A small robot car has a gearmotor at each corner, and this piece joins the gearbox's flat inboard face to a 3 mm deck that is open from below. Taking the deck's top as datum, the gearbox has two M3 through holes one above the other, 17.5 mm apart and centred 13 mm up, 20.5 mm along from the axle; the deck above is 40 mm up. The wheel pushes up with at most 4.6 N, 36.8 mm outboard of the gearbox face, and the mount must also stand 0.118 N m about the axle; the corners are mirror images, and 8,000 pieces are needed a year.

Two screws have to hold a wheel that stands well outboard, so the threads must be strong and must not creep. I use 6061 aluminium, sawn from flat bar, faced, drilled, tapped and tumbled.

The block is 6 mm thick, 14 mm long and 26 mm high. The gearbox holes are centred at half its height. It is symmetric left to right, so one part fits all four corners.

Two M3 threads in the foot take screws from below. The wheel tips the block about its inboard edge: 4.6 x 42.8 / 3 = 66 N, or 33 N a screw. The wheel also stands 20.5 mm along, which with the 0.118 N m makes 94 + 118 = 212 N mm. That adds at most 212 / 11.25 = 19 N to one screw, still light for M3.

The lower cross hole passes between the tapped holes. Their 8.5 mm pitch leaves 1.15 mm of wall on each side of it and 1.25 mm to the block's ends. Threads are 7 mm deep in 9 mm drillings.

The part in OpenSCAD (millimetres):

```openscad
// Motor block.

$fn = 96;

TYRE_D = 66;
AXLE_Z = TYRE_D / 2;
M3_CLEAR = 3.2;
DECK_T = 3;
LOWER_Z = 17;
LOWER_TOP = LOWER_Z + DECK_T;
MOUNT_PITCH = 17.5;
BLOCK_L = 14;
BLOCK_T = 6;
BLOCK_TAP_PITCH = 8.5;
BLOCK_THREAD = 7;
BLOCK_DRILL = 9;
BLOCK_H = 2 * (AXLE_Z - LOWER_TOP);
eps = 0.01;

function row(count, pitch) = [for (k = [0 : count - 1]) (k - (count - 1) / 2) * pitch];

module block() {
    difference() {
        translate([-BLOCK_T / 2, -BLOCK_L / 2, 0])
            cube([BLOCK_T, BLOCK_L, BLOCK_H]);
        for (y = row(2, BLOCK_TAP_PITCH))
            translate([0, y, -eps]) {
                cylinder(r = 1.5, h = BLOCK_THREAD + eps);  // M3
                cylinder(r = 1.25, h = BLOCK_DRILL + eps);
            }
        for (z = row(2, MOUNT_PITCH))
            translate([0, 0, BLOCK_H / 2 + z])
                rotate([0, 90, 0])
                    cylinder(d = M3_CLEAR, h = BLOCK_T + 2 * eps, center = true);
    }
}

block();
```
